- Houses the outer bearing of a drive shaft in a thin side plate, and closes the shaft's end against wet sand.
- Datum: the side plate's inner face, outward positive.
- Side plate: 5 thick, with a hole 38 across.
- Bearing: sealed, 32 outside and 7 wide, lying from -2 to +5. Its outer ring must be free to slide along the shaft. The shaft ends at +5.5.
- A turning shield, 46 across, ends at -2.5 on the inner side.
- Radial load: up to 560 N. The cap must not be able to leave the plate outward.
- The side plate, with its cap, is pulled off by hand to change a belt.
- Needed: 300 a year.

A 5 mm plate is too thin to hold a 7 mm bearing and a closed end, so a turned cup does both. Acetal copolymer needs no protection from wet cement, whose alkali attacks the homopolymer, and lets the outer ring slide as the shaft finds its place. The load is small for it: 560 N over 32 x 6 mm is 2.9 MPa.

The body is 38.08, a press fit in the hole, and 3 mm of wall remains round the bearing. Five of the ring's 7 mm lie within the plate's thickness, so most of the load goes straight across that wall. Pressing in squeezes the cup, so I bore the seat to 32.08 and let it close to size.

A 48 mm flange, 1.5 thick, sits on the plate's inner side and keeps the cap from leaving outward. It clears the shield by 1 mm. Behind the 7 mm seat a relief leaves 2 mm before the shaft's end, and the floor is solid.

The model, in CadQuery:

```python
"""Bearing cap. z points outward from the flange's inner face, which lies at -1.5 from the side plate's inner face."""

import cadquery as cq

CAP_D, CAP_FLANGE_D, CAP_FLANGE_T, CAP_L = 38, 48, 1.5, 17
PLASTIC_PRESS = 0.08
B6804 = (20, 23.8, 32, 7)
SHAFT_SEAT = B6804[2]


def turned(outside, inside):
    """Revolves (diameter, z) points about z; both lists rise, and the axis closes what the bore leaves."""
    high = outside[-1][1]
    section = [(d / 2, z) for d, z in [*outside, (0, high), *inside[::-1]]]
    return cq.Workplane("XZ").polyline(section).close().revolve(360, (0, 0), (0, 1))


CAP_OUTSIDE = [
    (CAP_FLANGE_D, 0),
    (CAP_FLANGE_D, CAP_FLANGE_T),
    (CAP_D + PLASTIC_PRESS, CAP_FLANGE_T),
    (CAP_D + PLASTIC_PRESS, CAP_L - 1.5),
    (CAP_D - 3, CAP_L),
]  # the side plate traps its flange
CAP_FLOOR, CAP_SEAT = B6804[3] + 2, SHAFT_SEAT + PLASTIC_PRESS  # the seat closes to size as the cap is pressed in
BEARING_CAP = (
    CAP_OUTSIDE,
    [
        (CAP_SEAT + 1, 0),
        (CAP_SEAT, 0.5),
        (CAP_SEAT, B6804[3]),
        (B6804[2] - 4, B6804[3]),
        (B6804[2] - 4, CAP_FLOOR),
        (0, CAP_FLOOR),
    ],
)

result = turned(*BEARING_CAP)
```
